This part closes the open underside of a hollow ABS bench-meter stand. Datum: middle of the stand's front bottom edge; x across, y back, z up from the bench.

- Fits a rebate 87.8 × 89.8 mm, 2 mm deep, corners R2.4, centred on y = 46.
- Two bosses face down at x = ±37, y = 8, z = 9. They are 4.4 mm across, with 1.8 mm pilots 9 mm deep.
- Each side wall has a 2.8 mm through hole at y = 87, z = 4.2. The wall's inner face is at x = ±42.9 there.
- A round case inside comes down to z = 2.7 near y = 28.
- It carries no parts, but must stay on when the meter is lifted and handled, and come off for repair.
- Indoor use; 20,000 a year.

At 20,000 a year a moulded ABS plate pays for its tool and can include its own latches. It is 87.4 × 89.4 × 2 mm: 0.2 mm of play round the edge except beside the arms, flush with the stand, and 0.7 mm below the case.

At the back, two arms 24 mm long and 2.2 mm wide each carry a 2.5 mm peg for the wall hole. A peg must spring in about 0.8 mm. With 21.8 mm from root to peg, strain is 1.5 × 2.2 × 0.8 / 21.8² = 0.6%, which ABS stands repeatedly. The 1.4 mm slit beside each arm gives it room, and a bevel on the peg leads it in. With the front screws out, pushing the pegs in through the wall holes frees the plate.

At the front, two cups rise 9 mm to meet the bosses. Each is bored 7.4 mm deep from below, so the head of a 2.2 × 9.5 mm tapping screw sits well clear of the bench.

The part in CadQuery (millimetres):

```python
"""Bottom plate."""

from math import radians, tan
import cadquery as cq

WIDTH = 90
DEPTH = 92
DRAFT = 1
WALL = 2
EDGE_R = 3.5
LATCH_Y = 87
LATCH_Z = 4.2
PLATE_T, REBATE, PLAY = 2, 0.9, 0.2
BOSS_X, BOSS_Y, BOSS_Z = 37, 8, 9
CUP_D, CUP_BORE, CUP_DEEP, CUP_HOLE = 8, 4.8, 7.4, 2.6
ARM_W, ARM_LENGTH, ARM_SLIT, LUG_W, LUG_TOP, PEG_D, PEG_LENGTH = 2.2, 24, 1.4, 4.4, 6, 2.5, 1
FINE_DRAFT = 0.6
LEAN = tan(radians(DRAFT))
ARM_X = WIDTH / 2 - WALL - 1.5 * PLAY

inset, arm_end = WALL - REBATE + PLAY, LATCH_Y + LUG_W / 2
side, arm_root = WIDTH / 2 - inset, arm_end - ARM_LENGTH
slit_x = ARM_X - ARM_W - ARM_SLIT

# right half of the plate, with its latch arm
half = (
    cq.Workplane("XY")
    .polyline([
        (0, inset),
        (side, inset),
        (side, arm_root),
        (ARM_X, arm_root),
        (ARM_X, arm_end),
        (ARM_X - ARM_W, arm_end),
        (ARM_X - ARM_W, arm_root),
        (slit_x, arm_root),
        (slit_x, DEPTH - inset),
        (0, DEPTH - inset),
    ])
    .close()
    .extrude(PLATE_T)
    .edges("|Z and >X and <Y")
    .fillet(EDGE_R - inset)
)

lug = (
    cq.Workplane("XY", origin=(ARM_X - ARM_W / 2, LATCH_Y, PLATE_T))
    .rect(ARM_W, LUG_W)
    .extrude(LUG_TOP - PLATE_T, taper=FINE_DRAFT)
)
peg = (
    cq.Workplane("YZ", origin=(ARM_X - PEG_LENGTH, LATCH_Y, LATCH_Z))
    .circle(PEG_D / 2)
    .extrude(2 * PEG_LENGTH)
)
lead_in = (
    cq.Workplane("XY")
    .box(PEG_LENGTH, PEG_D, PEG_D * 0.7, centered=(False, True, False))
    .rotate((0, 0, 0), (0, 1, 0), -35)
    .translate((ARM_X + PEG_LENGTH, LATCH_Y, LATCH_Z))
)
half = half.union(lug).union(peg).cut(lead_in)

boss_at = cq.Vector(BOSS_X, BOSS_Y, 0)
boss = cq.Solid.makeCone(CUP_D / 2 + BOSS_Z * LEAN, CUP_D / 2, BOSS_Z, pnt=boss_at)
bore = cq.Solid.makeCone(CUP_BORE / 2 + CUP_DEEP * LEAN, CUP_BORE / 2, CUP_DEEP, pnt=boss_at)
hole = cq.Workplane("XY", origin=(BOSS_X, BOSS_Y, 0)).circle(CUP_HOLE / 2).extrude(BOSS_Z)
half = half.union(cq.Workplane(obj=boss)).cut(cq.Workplane(obj=bore)).cut(hole)

result = half.mirror("YZ", union=True)
```
